It carries one pole's current from the fixed contact through the housing's back wall to the plug-in contacts. Datum: the wall's front face, on the pole's axis.

- Current 1600 A steady, 50 kA for 1 s.
- Wall: 12 mm thick, window 53 x 20.8 mm, holes for M6 screws from behind at ±32. The housing is 77.4 mm wide inside, with a 2.5 mm hollow where its sides meet the wall.
- Front face 17 mm before the wall, with two 0.46 mm shims between conductor and wall. It takes a brazed silver contact 60 x 12 mm. A block with a foot 20 x 16 mm is brazed on top, flush in front.
- Rear end 87 mm behind the datum, with two M4 threads at ±14. Sprung fingers touch it above and below, 23.5 mm from its end.
- A fault presses it back with an estimated 4 kN.
- 3,000 a year.

Copper ETP of 50 x 20 mm gives 1000 mm²: 1.6 A/mm² in service, and about 13 K of warming in the one-second fault. The bar passes the window with little room to spare, so the fixing has to be in front of the wall.

I mill the conductor in one piece with two ears, 76 mm across and 16 mm deep. They bear on the wall through the shims, so the fault's thrust goes into the wall and not into the screws. At the ear's root, 2 kN x 7 mm bends 862 mm³ with about 16 MPa. The ears' rear corners are rounded 2 mm, since sharp ones would foul the housing's hollow once fewer shims are fitted.

The M6 holes are tapped from behind, and the M4 holes in the end are 12 mm deep. After the contacts are brazed on, the whole piece gets 8 µm of silver for the sliding fingers.

The model, in CadQuery:

```python
"""Upper conductor. y runs rearward, and the wall's front face, the brief's datum, lies at y = 268 (POLE_BACK); x = 0 is the pole's axis, z = 0 the bar's middle."""

import cadquery as cq

CUTTER_R = 1.7
PITCH = {3: 0.5, 4: 0.7, 5: 0.8, 6: 1, 8: 1.25, 10: 1.5, 16: 4}  # 16: trapezoidal, not used in this part
CORE = {3: 2.5, 4: 3.3, 5: 4.2, 6: 5, 8: 6.8, 10: 8.5}
SIDES = (-1, 1)
POLE_BACK = 268
BAR_W = 50
BAR_T = 20
LOWER_Z = 240
EAR_X = 38
EAR_R = 2
EAR_BOLT_X = 32
STEM_END = 355
CLUSTER_SCREWS = [(s * 14, 0) for s in SIDES]
HINGE = (232, LOWER_Z)
FINGER_W = 26
TIP_T = 3
FIXED_Y = HINGE[0] + FINGER_W / 2 + 2 * TIP_T
SHIM_T = 0.46
SHIMS = 2
UPPER_PLAN = (FIXED_Y, POLE_BACK - SHIMS * SHIM_T, STEM_END)


def blind_thread(body, start, end, d, centres):
    """Tapped from start to end; the core hole runs on for the tap's lead."""
    thread = cq.Workplane("XZ", origin=(0, start, 0)).pushPoints(centres).circle(d / 2).extrude(start - end)
    core = cq.Workplane("XZ", origin=(0, end, 0)).pushPoints(centres).circle(CORE[d] / 2).extrude(2 * PITCH[d])
    return body.cut(thread).cut(core)


def eared_bar(front, back, end):
    """A conductor with the ears by which it is bolted to its wall."""
    right = [(EAR_X, front), (EAR_X, back), (BAR_W / 2, back), (BAR_W / 2, end)]
    body = (
        cq.Workplane("XY")
        .polyline(right + [(-x, y) for x, y in right[::-1]])
        .close()
        .extrude(BAR_T / 2, both=True)
    )
    inner_corners = cq.selectors.BoxSelector((-BAR_W / 2 - 1, back - 1, -1), (BAR_W / 2 + 1, back + 1, 1))
    body = body.edges("|Z").edges(inner_corners).fillet(CUTTER_R)
    body = body.edges("|Z and (<X or >X)").edges(">Y").fillet(EAR_R)
    return blind_thread(body, back, front + 2 * PITCH[6], 6, [(s * EAR_BOLT_X, 0) for s in SIDES])


def stem(plan):
    return blind_thread(eared_bar(*plan), STEM_END, STEM_END - 12, 4, CLUSTER_SCREWS)


result = stem(UPPER_PLAN)
```
